- Five a year are needed of a panel that closes the front of a delivery vehicle's electrics bay against spray and grit from the road.
- Datum: the vehicle's middle and the ground.
- It lies on the front faces of two upright posts, each 50 mm wide and centred 225 mm to either side. M5 threads wait in them at heights of 350 and 520 mm.
- The bay's opening runs from 215 to 540 mm. At both heights frame tubes run forward past the panel.
- Steering and sensor cables pass in three grommets for 20 mm holes, at height 290, in the middle and 45 mm to each side.
- A loom passes in a grommet for a 30 mm hole, 110 mm to the left at height 280.
- All grommets grip a 3 mm wall.
- It carries nothing but its cables.

Nothing here asks for strength, only for a flat wall that doesn't rust and won't chafe a cable. A sheet of ABS does that, and the grommets fix it at 3 mm. Laser cutting, with the harmful fumes of ABS drawn off, makes the outline and every hole in one pass, with no tool and no fold.

The panel is 490 mm wide, so it laps 45 mm of each post and leaves their outer edges free. It runs from 215.5 to 539 mm, which leaves 0.5 mm at the foot and 1 mm at the top, so it slides in between those tubes without trimming. Left open, both gaps would let in spray and fine grit, so a 5 mm bead of neutral silicone is laid along them from the front once the panel is screwed on.

Four 5.5 mm holes would give the M5 screws only 0.25 mm of play each way, so the 450 mm between the posts could be just 0.5 mm out. A welded frame can well be 1 mm out, and 30 degrees of warmth make ABS outgrow the steel by another 1 mm over that length. The holes are therefore 8 mm, with 15 mm washers under the screws' heads. That gives 1.5 mm each way, or 3 mm over the 450 mm, against the 2 mm needed. The screws are tightened only lightly, so that the sheet can slide under them, and a nylon patch on their threads keeps them from shaking loose; liquid thread lock could crack the ABS. The corners are rounded to 3 mm.

The part in build123d (millimetres):

```python
"""Splash guard. Closes the front of the electrics' bay; all cables pass in grommets.

Drawn lying flat: x points to the vehicle's left from its middle, y up from the ground, and z to the vehicle's front.
"""

from build123d import *

TUBE = 50
RAIL_X = 225
LOW_Z = 190
TOP_Z = 565
HALF = TUBE / 2
DECK_Z = LOW_Z + HALF
UNDER_Z = TOP_Z - HALF
PANEL_HOLE = 8  # for M5 screws with 15 mm washers; the play takes up the frame's error and the sheet's growth
GUARD_SCREWS = (350, 520)
SHEET = 3
LOOM_PORT = 30
CABLE_HOLE = 20
GUARD_PORTS = ((-45, 290), (0, 290), (45, 290))
END_LOOM = (110, 280)
SIDES = (1, -1)


def outline(corners, holes=()):
    """A face from corners (x, y), or (x, y, radius) where they are rounded, with holes (x, y, diameter)."""
    with BuildSketch() as face:
        Polygon(*[corner[:2] for corner in corners], align=None)
        for x, y, r in (corner for corner in corners if len(corner) > 2):
            fillet(face.vertices().sort_by_distance((x, y))[0], r)
        for x, y, d in holes:
            with Locations((x, y)):
                Circle(d / 2, mode=Mode.SUBTRACT)
    found = face.face()
    return found if found.normal_at().Z > 0 else -found


def oblong(left, right, low, high, r=0):
    return [(x, y, r) if r else (x, y) for x, y in ((left, low), (right, low), (right, high), (left, high))]


def plate(thickness, corners, holes=(), windows=()):
    shape, cuts = outline(corners, holes), [outline(window) for window in windows]
    with BuildPart() as piece:
        extrude(shape, amount=thickness)
        for cut in cuts:
            extrude(cut, amount=thickness, mode=Mode.SUBTRACT)
    return piece.part


def panel_holes(points, d=PANEL_HOLE):
    return [(x, y, d) for x, y in points]


GUARD_HOLES = [(s * RAIL_X, z) for s in SIDES for z in GUARD_SCREWS]
GUARD_X, GUARD_FOOT = RAIL_X + 20, DECK_Z + 0.5  # silicone closes the gaps at foot and top

holes = panel_holes(GUARD_HOLES) + panel_holes(GUARD_PORTS, CABLE_HOLE) + panel_holes([END_LOOM], LOOM_PORT)

result = plate(SHEET, oblong(-GUARD_X, GUARD_X, GUARD_FOOT, UNDER_Z - 1, 3), holes)
```
